Two of these side plates under a top plate make the beam of a triangular track unit. x runs along the track from the hub's axis, z up from the ground.

The top plate's underside is at z = 322 and runs from x = -600 to 600. A fixed idler tube, 84 mm across, sits at x = -610, z = 205. Its twin at x = 610 must slide 40 mm in to free the belt and 20 out as the belt wears. Two bogies pivot on M16 bolts at x = ±210, z = 235. Each carries 64 mm tubes 100 mm to either side at z = 150, and must stop against this plate after rocking 10°.

The hanger above ends 270 mm from the hub's axis. Worst load: the unit bridges a ditch and each idler pushes up with 6.4 kN per plate. Sand, stones, 96 a year.

Bridging the ditch sets the depth. At the hanger's edge the moment is 6.4 kN x 340 mm = 2.2 kN m. An 8 mm plate 121 mm deep has a section modulus of 19,600 mm³, so it sees about 111 MPa even before the top plate helps. S355, laser-cut, is ample and welds easily.

The lower edge is itself the bogies' stop. A tube that has rocked up 10° has its top at z = 200.7, so the edge runs there between the idlers.

At x = -610 the idler tube drops into a round hole with 0.2 mm of play for welding. At the other end an open fork, 85.2 mm high, guides the sliding tube with 0.6 mm above and below. It reaches in to x = 527, for the 40 mm of slack. The upper arm of the fork, which takes the idler's push, is 74 mm deep at its root.

Three slots of 130 x 50 save weight close to the middle of the depth, where bending is small.

The part in build123d (millimetres):

```python
"""Track side. x along the track from the hub's axis, y up from the ground."""

import math
from build123d import *

CLEAR = {3: 3.4, 4: 4.5, 5: 5.5, 6: 6.6, 8: 9, 10: 11, 12: 13.5, 16: 16.5}  # clearance holes
CARCASS = 20
TREAD_H = 40
IDLER_V, IDLER_R, ROLLER_R = 610, 145, 90
IDLER_Z, ROLLER_Z = TREAD_H + CARCASS + IDLER_R, TREAD_H + CARCASS + ROLLER_R
BOGIE_V, BOGIE_Z, BOGIE_ARM, BOGIE_ROCK = 210, 235, 100, 10
SIDE_T = 8
SIDE_TOP = 322
PLAY = 0.6
TUBE_D = 64
IDLER_TUBE_D = 84
SIDE_LOW = BOGIE_Z + BOGIE_ARM * math.sin(math.radians(BOGIE_ROCK)) - (BOGIE_Z - ROLLER_Z) * math.cos(math.radians(BOGIE_ROCK)) + TUBE_D / 2  # the bogies stop on this edge
SLACKEN = 40


def figure(corners, mode=Mode.ADD):
    """A closed outline in the open sketch; a corner (x, y, r) is rounded."""
    face = Face(Wire.make_polygon([c[:2] for c in corners]))
    for x, y, r in (c for c in corners if len(c) > 2):
        face = face.fillet_2d(r, [face.vertices().sort_by_distance((x, y, 0))[0]])
    add(face if face.normal_at().Z > 0 else -face, mode=mode)


def rounds(d, spots, mode=Mode.SUBTRACT):
    """Circles in the open sketch."""
    with Locations(*spots):
        Circle(d / 2, mode=mode)


rim, fork, slot = IDLER_TUBE_D / 2 + 20, IDLER_V + 55, IDLER_TUBE_D / 2 + PLAY
low = IDLER_Z - rim
with BuildPart() as plate:
    with BuildSketch():
        figure([(-IDLER_V - rim, low, 45), (-510, low, 30), (-430, SIDE_LOW, 30), (420, SIDE_LOW, 30), (480, low, 30), (fork, low, 8), (fork, 270, 30), (IDLER_V + 10, SIDE_TOP), (-IDLER_V + 10, SIDE_TOP), (-IDLER_V - rim, 250, 40)])
        with Locations((IDLER_V - SLACKEN + 100, IDLER_Z)):
            SlotCenterToCenter(200, 2 * slot, mode=Mode.SUBTRACT)
        with Locations((-390, 262), (380, 262), (0, 262)):
            SlotOverall(130, 50, mode=Mode.SUBTRACT)
        rounds(IDLER_TUBE_D + 0.2, [(-IDLER_V, IDLER_Z)])
        rounds(CLEAR[16], [(-BOGIE_V, BOGIE_Z), (BOGIE_V, BOGIE_Z)])
    extrude(amount=SIDE_T / 2, both=True)

result = plate.part
```
